In a mains terminal, this part lifts the wire against a fixed brass bar when the screw turns. Datum: screw axis, z = 0 at the bar's underside, wire entering from -y.

The bar is 4 wide and 1 thick and runs right through the part. An M3 x 0.5 screw stands on the bar and does not move axially. The part must open 3 mm below the bar and close fully, so it travels 3 mm. It slides in a plastic pocket 9 x 7.5, narrowing to 8.7 x 7.2 at the top (z 9.9), which keeps it from turning; the circuit board lies at z -5.6 and ends at y -3.5.

The wire's entrance is 3 wide with its floor at z -3.25. No wire may slip in beneath the part at any height; a slot 3.1 wide in front of the pocket, out to y -6, is free for that. Clamping force is 900 N. We use 400,000 a year.

At 400,000 a year a folded strip beats a machined block. The cage is blanked from 1.5 mm DC01, folded into a tube 8.5 mm wide and 7 mm long, then drilled and tapped.

One thickness gives only three turns of M3 thread, so the roof is lapped: two leaves make 3 mm and six turns. The lower leaf's underside lies 4 mm above the floor, which leaves the 3 mm opening under the 1 mm bar. It also stops the cage on the bar when the screw is undone.

The floor bends under the wire. The wire bears on its middle, and the sides are no thicker than the floor, so they don't hold its ends rigid. With a 7 mm span between the sides' centrelines, 900 × 7 / 4 over a section modulus of 2.6 mm³ is up to 600 MPa, more than soft strip stands, so the cage is case-hardened, then zinc plated and baked straight after, as hydrogen from the plating can crack hardened steel under a lasting load.

A tongue 2.4 mm wide is bent down in front. It reaches 3.75 mm below the floor, so with the cage fully up it still ends 0.5 mm under the entrance's floor.

The model, in build123d:

```python
"""Cage. A strip folded into a tube; the screw runs in both leaves of its lapped roof. z = 0 is the wire's floor."""

from build123d import *

DRAFT = 1
OPENING = 3
M3 = 3
CAGE_W, CAGE_L, CAGE_T, CAGE_R, LAP, LEAF_TIP = 8.5, 7, 1.5, 0.75, 0.05, 2.2
GUARD_W = 2.4
GUARD_DROP = 2.25
BAR_T = 1


def pad(size, z0, z1, *places, r=0, draft=DRAFT, plane=Plane.XY, mode=Mode.ADD):
    """A drafted boss, round or oblong, of that size at z0 and narrowing toward z1."""
    starts = [plane.from_local_coords((x, y, z0)) for x, y in places or [(0, 0)]]
    with BuildSketch(*[Plane(start, plane.x_dir, plane.z_dir * (z1 - z0)) for start in starts]) as outline:
        if not isinstance(size, tuple):
            Circle(size / 2)
        elif r:
            RectangleRounded(*size, r)
        else:
            Rectangle(*size)
    return extrude(outline.sketch, abs(z1 - z0), taper=draft, mode=mode)


def pocket(*args, **kwargs):
    return pad(*args, **kwargs, mode=Mode.SUBTRACT)


side, roof = (CAGE_W - CAGE_T) / 2, OPENING + BAR_T + CAGE_T / 2
upper = roof + CAGE_T + LAP
with BuildPart() as cage:
    with BuildSketch(Plane.XZ):
        with BuildLine():
            FilletPolyline((LEAF_TIP, roof), (-side, roof), (-side, -CAGE_T / 2), (side, -CAGE_T / 2), (side, upper), (-side, upper), radius=CAGE_R + CAGE_T / 2)
        trace(line_width=CAGE_T)
    extrude(amount=CAGE_L / 2, both=True)
    guard = -CAGE_L / 2 - CAGE_R - CAGE_T / 2
    with BuildSketch(Plane.YZ):  # the guard shuts the way under the rising cage
        with BuildLine():
            FilletPolyline((0, -CAGE_T / 2), (guard, -CAGE_T / 2), (guard, -CAGE_T - GUARD_DROP), radius=CAGE_R + CAGE_T / 2)
        trace(line_width=CAGE_T)
    extrude(amount=GUARD_W / 2, both=True)
    pocket(M3, upper + 1, roof - 1, draft=0)

result = cage.part
```
